On top of our retro toy robot's head goes an ornamental radar antenna that looks forward and a little up. It does nothing electrical.

It stands on a round seat, 3 mm across, on the head's roof. Through the seat and the 1.6 mm roof runs a D-shaped hole, 2.15 mm in diameter, with its flat 0.675 mm in front of the axis. That flat is all that sets the direction. The total height of the toy, 37.4 mm, leaves 5.4 mm above the seat.

Children will press on it: allow 5 N straight down on its highest point. It should match the silver head. Indoor use; 300,000 a year.

The look asks for a dish on a stem, and one ABS moulding gives both. Parted down its middle, it needs no slides.

The dish is 4.7 mm across and 1.1 thick, and its face is tilted 30° upward, with a small pip in the centre. It tops out about 5.4 mm above the seat, which takes up all the height there is. Pressed there with 5 N, the part across the dish is 2.5 N. Acting 1.2 mm beyond the stem on a section 4.2 × 1.1 mm, it gives about 4 MPa, which is little for ABS.

The stem is 3 mm thick to match the seat, and a 0.5 mm fillet blends it into the dish. Below it a 2 mm peg, 1.5 long, stays inside the roof. Its flat, 0.6 mm from the axis, aims the dish, and 0.075 mm all round is left for glue. A 0.2 mm chamfer leads it in.

The model, in CadQuery:

```python
"""Antenna."""

from math import cos, radians, sin
import cadquery as cq

EDGE_R = 0.4
LEAD_IN = 0.2  # chamfer of pegs and bores
STEM_D, STEM_H, STEM_TOP_R, NECK_R = 3, 4, 1.3, 0.5
DISH_D, DISH_T, DISH_TILT = 4.7, 1.1, 30
DISH_AT = (-0.9, 3.5)  # middle of its face, from the foot of the stem
PIP_D, PIP_H = 1, 0.45
ANTENNA_PEG = (2, 1.5, 0.6)  # diameter, length, flat from the axis


def antenna_peg():
    d, length, flat = ANTENNA_PEG
    x = (d * d / 4 - flat * flat) ** 0.5
    return (
        cq.Workplane("XY")
        .moveTo(-x, -flat)
        .threePointArc((0, d / 2), (x, -flat))
        .close()
        .extrude(-length)
        .faces("<Z")
        .edges()
        .chamfer(LEAD_IN)
    )


def make_antenna():
    """Stands on its stem's foot."""
    face = cq.Plane(
        origin=(0, *DISH_AT),
        xDir=(1, 0, 0),
        normal=(0, -cos(radians(DISH_TILT)), sin(radians(DISH_TILT))),
    )

    # the stem ends inside the dish, halfway through its thickness
    in_front = (
        cq.Workplane(face)
        .workplane(offset=-DISH_T / 2)
        .rect(2 * STEM_H, 2 * STEM_H)
        .extrude(STEM_H)
    )
    stem = (
        cq.Workplane("XY")
        .circle(STEM_D / 2)
        .extrude(STEM_H)
        .edges(">Z")
        .fillet(STEM_TOP_R)
        .cut(in_front)
    )

    dish = (
        cq.Workplane(face)
        .circle(DISH_D / 2)
        .extrude(-DISH_T)
        .edges("%CIRCLE")
        .fillet(EDGE_R)
    )

    # a sphere sunk into the dish leaves a cap of PIP_D by PIP_H
    radius = (PIP_D * PIP_D / 4 + PIP_H * PIP_H) / (2 * PIP_H)
    pip = cq.Workplane(face).workplane(offset=PIP_H - radius).sphere(radius)

    # only the seam between stem and dish is neither straight nor circular
    antenna = dish.union(pip).union(stem)
    antenna = antenna.edges("not (%LINE or %CIRCLE)").fillet(NECK_R)
    return antenna.union(antenna_peg())


result = make_antenna()
```
